A watertight plug needs a seal between its flange and the rim of the socket, which closes to 3 mm from the flange. The seal sits in a groove 67.5 mm in diameter and 4 mm wide, directly in front of the flange, and must be fitted by hand over a 69.5 mm shroud with a key 6 mm wide that reaches 40.75 mm from the axis. In line with the key, a stub 3.5 mm wide stands in the groove out to 39.5 mm. There the socket's rim is broken by a keyway, centred 37.75 mm from the axis, which must be sealed round as well. Outdoors, -25 to 50 °C, 1 m of water; 30,000 a year.

The seal has to stretch on, stay put and yield 1 mm under the rim. I choose EPDM of about 40 Shore A, which stands weather and cold, compression moulded and parted at the back so the sealing face carries no flash.

It is 4 mm thick, filling the groove, so the socket squeezes it by a quarter. The 66.5 mm bore is 1 mm under the groove and hugs it; passing the shroud stretches it only 4.5 %. A 3.5 mm notch opens over the key and then closes on the stub, which fixes the angle.

The outside is 82.6 mm, with a lobe of 8.5 mm radius round the keyway's centre. The lobe runs into the ring through 3 mm blends, so there is no sharp inner corner to tear.

CAD program (FreeCAD, mm):

```python
"""Face gasket. z = 0 is the sealing face, toward the socket; the back, at z = GASKET_T, lies on the flange."""

import FreeCAD as App
import Part
from FreeCAD import Vector
from math import sqrt

KEY_ANGLE = 180
SHROUD_R = 69.5 / 2
BORE_R = 61.5 / 2
KEY_W = 6
KEY_H = 6
GASKET_R, GASKET_T, GASKET_STRETCH, GASKET_LOBE_R = 41.3, 4, 0.5, 8.5  # 40 Shore A; the socket's rim presses it
GASKET_BLEND = 3
GASKET_SEAT_R = SHROUD_R - 1
STUB_W = 3.5
KEY_CENTRE_R = SHROUD_R + KEY_H - KEY_W / 2


def flip(p):
    return Vector(p.x, -p.y, p.z)


# Drawn with the key on +X, then turned to KEY_ANGLE
key = Vector(KEY_CENTRE_R, 0, 0)

# Blend arc, tangent to the rim and the lobe
rim_r = GASKET_R + GASKET_BLEND
lobe_r = GASKET_LOBE_R + GASKET_BLEND
x = (rim_r**2 - lobe_r**2 + KEY_CENTRE_R**2) / (2 * KEY_CENTRE_R)
blend = Vector(x, sqrt(rim_r**2 - x**2), 0)
on_rim = blend * (GASKET_R / rim_r)
on_lobe = key + (blend - key) * (GASKET_LOBE_R / lobe_r)
towards = (on_rim + on_lobe) * 0.5 - blend
on_blend = blend + towards * (GASKET_BLEND / towards.Length)

# The lobe seals round the socket's keyway
outline = Part.Wire([
    Part.Arc(on_rim, Vector(-GASKET_R, 0, 0), flip(on_rim)).toShape(),
    Part.Arc(flip(on_rim), flip(on_blend), flip(on_lobe)).toShape(),
    Part.Arc(flip(on_lobe), Vector(KEY_CENTRE_R + GASKET_LOBE_R, 0, 0), on_lobe).toShape(),
    Part.Arc(on_lobe, on_blend, on_rim).toShape(),
])
gasket = Part.Face(outline).extrude(Vector(0, 0, GASKET_T))
gasket = gasket.makeFillet(0.5, [e for e in gasket.Edges if e.CenterOfMass.z < 0.01])

gasket = gasket.cut(Part.makeCylinder(GASKET_SEAT_R - GASKET_STRETCH, GASKET_T))

# Notch that stretches past the key and sits on the stub
w = STUB_W / 2
a, b = Vector(BORE_R, -w, 0), Vector(KEY_CENTRE_R, -w, 0)
c, d = Vector(KEY_CENTRE_R, w, 0), Vector(BORE_R, w, 0)
notch = Part.Wire([
    Part.LineSegment(a, b).toShape(),
    Part.Arc(b, Vector(KEY_CENTRE_R + w, 0, 0), c).toShape(),
    Part.LineSegment(c, d).toShape(),
    Part.LineSegment(d, a).toShape(),
])
gasket = gasket.cut(Part.Face(notch).extrude(Vector(0, 0, GASKET_T)))

result = gasket.rotated(Vector(0, 0, 0), Vector(0, 0, 1), KEY_ANGLE)
Part.show(result)
```
